Two of these uprights separate the open bays of a TV stand, so 10,000 a year. Each carries half of a 300 N television and must pass the load at its front to the back panel behind it. One part should serve both places.

Shelf and top are 112 apart, and both are dowelled to the back panel. Lengths run forward from that panel's face. The shelf is 362 deep, and its front 100 must stay clear.

- Top: bolts for 15 mm cams, drilling distance 34, at 64 and 176; 8 mm dowels entering 18 at 32 and 208.
- Shelf: the same dowels at 32 and 208; 4 mm screws reaching 32 up at 70 and 170.
- Back panel: one such screw, 32 deep, at half height.

The front edge is in sight.

One screw behind cannot make the divider a bracket. The dowels above and below do that, through the top and shelf, so they stand far apart. The divider reaches 240 forward, which puts the front dowels at 208 and leaves 122 of the shelf clear.

It is melamine-faced MDF, 18 thick, cut 239 deep with a 1 mm band on the front edge. That thickness leaves 5 mm of board on each side of an 8 mm dowel.

Both cam bores are in the left face, 13.5 deep and 34 below the upper edge. The same panel then fits either place without a left and a right version, and needs one set-up on a CNC drilling centre with horizontal spindles for the edges. The cam bores reach 41.5 down and the screw pilots 33 up, which leaves 37.5 between them in the 112 height.

CAD program (FreeCAD, mm):

```python
"""Divider. The origin is the middle of the banded board; +Y points to the back panel, +Z to the top, -X to the left."""

import FreeCAD as App
import Part
from FreeCAD import Vector

BOARD = 18
BAND = 1
BAY_H = 112
DIVIDER_D = 240
PITCH = 32  # System 32
CAM_D, CAM_H, CAM_EDGE = 15, 13.5, 34  # standard cam connector (Minifix 15) for 18 board, drilling distance 34
BOLT_BORE = 8
DOWEL_D = 8
DOWEL_L = 30
DOWEL_IN_FACE = 12
TIP_ROOM = 1  # beyond the screws' tips
LONG_D, LONG_L = 4, 50  # connecting screws
PILOT = {LONG_D: 2.8}
DIVIDER_CAM_INSET = 64
SCREW_INSET = 70  # from the corners of a board


def pair(length, inset):
    """Two places on an edge, each `inset` from its end."""
    return [s * (length / 2 - inset) for s in (-1, 1)]


BOLTS = [(0, y) for y in pair(DIVIDER_D, DIVIDER_CAM_INSET)]
CAMS = [(y, BAY_H / 2 - CAM_EDGE) for y in pair(DIVIDER_D, DIVIDER_CAM_INSET)]
DOWELS = [(0, y) for y in pair(DIVIDER_D, PITCH)]
SCREWS = [(0, y) for y in pair(DIVIDER_D, SCREW_INSET)]
DOWEL_DEPTH = DOWEL_L - DOWEL_IN_FACE  # the dowel seats here, which sets how far it stands out
PILOT_DEPTH = LONG_L + TIP_ROOM - BOARD  # the screws first pass through the neighbouring board

# The board, less the room for its front band
divider = Part.makeBox(
    BOARD, DIVIDER_D - BAND, BAY_H,
    Vector(-BOARD / 2, -DIVIDER_D / 2 + BAND, -BAY_H / 2),
)

holes = []

# Cams, from the left face
for y, z in CAMS:
    holes.append(Part.makeCylinder(CAM_D / 2, CAM_H, Vector(-BOARD / 2, y, z), Vector(1, 0, 0)))

# Bolts and dowels, from the top edge
for x, y in BOLTS:
    holes.append(Part.makeCylinder(BOLT_BORE / 2, CAM_EDGE, Vector(x, y, BAY_H / 2), Vector(0, 0, -1)))
for x, y in DOWELS:
    holes.append(Part.makeCylinder(DOWEL_D / 2, DOWEL_DEPTH, Vector(x, y, BAY_H / 2), Vector(0, 0, -1)))

# Dowels and screws, from the bottom edge
for x, y in DOWELS:
    holes.append(Part.makeCylinder(DOWEL_D / 2, DOWEL_DEPTH, Vector(x, y, -BAY_H / 2)))
for x, y in SCREWS:
    holes.append(Part.makeCylinder(PILOT[LONG_D] / 2, PILOT_DEPTH, Vector(x, y, -BAY_H / 2)))

# Screw, from the back edge
holes.append(Part.makeCylinder(PILOT[LONG_D] / 2, PILOT_DEPTH, Vector(0, DIVIDER_D / 2, 0), Vector(0, -1, 0)))

for hole in holes:
    divider = divider.cut(hole)

result = divider
Part.show(result)
```
